This cap closes a relief valve, sets its spring and guides its stem. Heights are from the housing's top face.

- Housing: M12 x 1.5 thread, 12 mm deep; hexagon top, 24 mm across flats.
- Spring: 8 mm outside, 6.6 mm inside. Its end must be held at -8 mm, with 8 to 10 N.
- Stem: a 4.6 mm rod passes through. Its 6 mm shoulder, at -11 mm when shut, must stop after 3 mm of lift.
- Pull ring, 20 mm across, hinged in the stem at +4.5 mm; it must fold down to either side.
- Gas must escape through the cap while the stem is lifted.
- Finger pull up to 30 N. Users must spot the cap at a glance.
- The shop's moulds cannot unscrew a thread.
- 10,000 a year.

The head lands on the housing, so the 8 mm shank alone fixes the spring's upper end, and the cap cannot be screwed down too far.

A 5 mm hole guides the stem and stops its 6 mm shoulder. Four flutes, 2 mm wide and 7.6 mm across, run along the hole to let the gas out. The lifted shoulder and the spring's end coil would cover most of them, so cross slots 1.5 mm deep in the shank's end lead the gas past both.

The 15 mm head is 6 mm high. A slot 8.6 mm wide, down to 2 mm, gives the ring room to swing over and lie round either remaining cheek.

I mould it in red PA6, which is tough in a small thread and easy to see. Hole, flutes and slots all follow the mould's pull. The thread and a 2.5 mm relief under the head are cut afterwards, so that the head can land flat.

CAD program (FreeCAD, mm):

```python
"""Relief cap. z = 0 under its head."""

import math

import FreeCAD as App
import Part
from FreeCAD import Vector

DRAFT = 0.6  # degrees
CAP_D, CAP_H, CAP_DISC_T, CAP_SLOT_W = 15, 6, 2, 8.6
CAP_THREAD = 12
CAP_SHANK_L = 8
CAP_RELIEF_D = 10
CAP_RELIEF_W = 2.5
CAP_BORE = 5
VENT_W = 2
VENT_D = 7.6
VENT_H = 1.5


def revolved(points):
    """A round piece, from the (radius, height) corners of half its section."""
    corners = [Vector(0, radius, z) for radius, z in points]
    section = Part.Face(Part.makePolygon(corners + corners[:1]))
    return section.revolve(Vector(0, 0, 0), Vector(0, 0, 1), 360)


def rectangle(x, y, z):
    """A rectangular wire, centred on the axis at height z."""
    return Part.makePolygon([
        Vector(-x / 2, -y / 2, z),
        Vector(x / 2, -y / 2, z),
        Vector(x / 2, y / 2, z),
        Vector(-x / 2, y / 2, z),
        Vector(-x / 2, -y / 2, z),
    ])


def cap_bore():
    """The stem's guide, with four vent flutes."""
    length = CAP_SHANK_L + CAP_DISC_T
    grow = length * math.tan(math.radians(DRAFT))
    bore = revolved([
        (0, -CAP_SHANK_L),
        (CAP_BORE / 2, -CAP_SHANK_L),
        (CAP_BORE / 2 + grow, CAP_DISC_T),
        (0, CAP_DISC_T),
    ])
    for x, y in ((VENT_D, VENT_W), (VENT_W, VENT_D)):
        bottom = rectangle(x, y, -CAP_SHANK_L)
        top = rectangle(x + 2 * grow, y + 2 * grow, CAP_DISC_T)
        flute = Part.makeLoft([bottom, top], True, True)
        bore = bore.fuse(flute)
    return bore


r = CAP_THREAD / 2
neck = [(CAP_RELIEF_D / 2, 0), (CAP_RELIEF_D / 2, -CAP_RELIEF_W), (r, -CAP_RELIEF_W)]

head = revolved([(0, 0), (CAP_D / 2, 0), (CAP_D / 2 - 0.1, CAP_H), (0, CAP_H)])
head = head.makeFillet(0.8, [e for e in head.Edges if e.BoundBox.ZMin > CAP_H - 0.01])

slot_top = CAP_SLOT_W / 2 + 0.1
slot_floor = slot_top - CAP_H * math.tan(math.radians(1))
slot = Part.Face(Part.makePolygon([
    Vector(-slot_floor, -CAP_D, CAP_DISC_T),
    Vector(slot_floor, -CAP_D, CAP_DISC_T),
    Vector(slot_top, -CAP_D, CAP_DISC_T + CAP_H),
    Vector(-slot_top, -CAP_D, CAP_DISC_T + CAP_H),
    Vector(-slot_floor, -CAP_D, CAP_DISC_T),
])).extrude(Vector(0, 2 * CAP_D, 0))

shank = revolved([(0, 0), *neck, (r, 1 - CAP_SHANK_L), (r - 1, -CAP_SHANK_L), (0, -CAP_SHANK_L)])

cap = head.cut(slot).fuse(shank).cut(cap_bore())

# cross slots lead the gas over the spring's end into the flutes
for x, y in ((CAP_D, VENT_W), (VENT_W, CAP_D)):
    cap = cap.cut(Part.makeBox(x, y, VENT_H, Vector(-x / 2, -y / 2, -CAP_SHANK_L)))

result = cap
Part.show(result)
```
